Two spring arms press a thread spool between conical feet in a bobbin holder. Datum: mouth of the arm's hole in the grip, 2.8 mm from the tool's centre line.

- Hole: 1.25 mm wide, 9 mm deep. A 1 mm blade presses its outer wall in by 0.25 mm, from 1.6 to 4.0 mm deep.
- Foot: hub 11 mm across, 1.1 mm long. Free position: 12.9 mm outboard, 58.1 mm below, axis rising 10° inward. It must not turn under 11 N mm.
- Spool: up to 32 mm long, 25 mm over the flanges.
- A slider runs down the arm for at least 15 mm and stops on it. Its guide's outer wall is 0.65 mm outboard and, with the slider up, ends 11.2 mm below the datum, where the mouth begins; its mouth has a 2 mm radius.
- Moving the foot 3 mm out takes 1 to 2.5 N with the slider up, at least double with it down.
- No lasting set at 7.6 N, 28 mm below the guide.
- Damp use.
- 10,000 a year.

One length of stainless spring wire does the whole job and suits a CNC wire former. At 1.2 mm, the worst stress is 7.6 × 28 / 0.17 mm³ ≈ 1,250 MPa, or about 1,500 MPa on the inside of the bend, against a tensile strength of about 1,800 MPa.

The straight run splays 1°, so it always presses on the slider's guide. It then turns out to 65° from the tool's axis, which carries the leg round the spool's flange. That bend has an inside radius of 2 mm, matching the slider's mouth, and forms its stop. The leg leans back 10° to the foot.

The eye wraps 320° round the hub. It is wound to 10.7 mm inside, 0.3 mm under the hub, and grips by its own spring. The wire is stress-relieved after bending.

A flat 0.25 mm deep is ground on the root for the blade. It is 3 mm long, 0.6 mm more than the blade, to allow for position. The same piece, turned half round, serves both sides.

The part in CadQuery (millimetres):

```python
"""Arm. The right arm, with the mouth of its hole at the origin."""

from math import acos, cos, degrees, radians, sin, sqrt, tan
import cadquery as cq

NOTCH_L = 4
BLADE_L = 2.4
ROOT_L = 9
HUB_D = 11
WIRE_D, BEND_R = 1.2, 2.6
RUN_L, SHOULDER_L, LEG_L = 31, 17.5, 20
SPLAY, SHOULDER_ANGLE, LEG_LEAN = 1, 65, 10
EYE_WRAP = 320  # degrees of wire round the hub
EYE_GRIP = 0.3  # the eye is wound so much smaller than the hub, and springs tight on it; it is drawn free
KEY_DEPTH, KEY_L = 0.25, 3  # flat on the root, under the blade, that keeps the arm from turning or pulling out
EYE_R = (HUB_D - EYE_GRIP + WIRE_D) / 2


def down(angle):
    """Unit vector that points down, and outward by the angle."""
    return cq.Vector(sin(radians(angle)), 0, -cos(radians(angle)))


KNEE = down(SPLAY) * RUN_L
ELBOW = KNEE + down(SHOULDER_ANGLE) * SHOULDER_L
EYE = ELBOW + down(-LEG_LEAN) * LEG_L
EYE_PLANE = cq.Plane(EYE, xDir=down(-LEG_LEAN) * -1, normal=down(-LEG_LEAN - 90))  # x up the leg, z toward the spool
NECK_L = sqrt((EYE_R + BEND_R) ** 2 - BEND_R**2)  # from the eye's centre to where the leg turns into it
NECK_ANGLE = degrees(acos(BEND_R / (EYE_R + BEND_R)))
KEY_Z = NOTCH_L - BLADE_L / 2  # middle of the crimp


def on_eye(angle):
    """Point on the eye, by the angle from where the wire meets it."""
    a = radians(90 - NECK_ANGLE + angle)
    return EYE_R * cos(a), EYE_R * sin(a)


# root, run, shoulder and leg, with a bend at each corner
path = cq.Workplane("XZ").moveTo(0, ROOT_L)
for corner, before, after in (
    (cq.Vector(0, 0, 0), 0, SPLAY),
    (KNEE, SPLAY, SHOULDER_ANGLE),
    (ELBOW, SHOULDER_ANGLE, -LEG_LEAN),
):
    setback = BEND_R * tan(radians(abs(after - before) / 2))
    start = corner - down(before) * setback
    end = corner + down(after) * setback
    path = path.lineTo(start.x, start.z).tangentArcPoint((end.x, end.z), relative=False)
neck = EYE + EYE_PLANE.xDir * NECK_L
path = path.lineTo(neck.x, neck.z)

# neck and eye
half_neck = radians(NECK_ANGLE / 2)
path = (
    path.copyWorkplane(cq.Workplane(EYE_PLANE))
    .moveTo(NECK_L, 0)
    .threePointArc((NECK_L - BEND_R * sin(half_neck), BEND_R * (1 - cos(half_neck))), on_eye(0))
    .threePointArc(on_eye(EYE_WRAP / 2), on_eye(EYE_WRAP))
    .wire()
)

key = cq.Workplane("XY").box(WIRE_D, WIRE_D, KEY_L).translate((WIRE_D - KEY_DEPTH, 0, KEY_Z))

result = cq.Workplane("XY", origin=(0, 0, ROOT_L)).circle(WIRE_D / 2).sweep(path).cut(key)
```
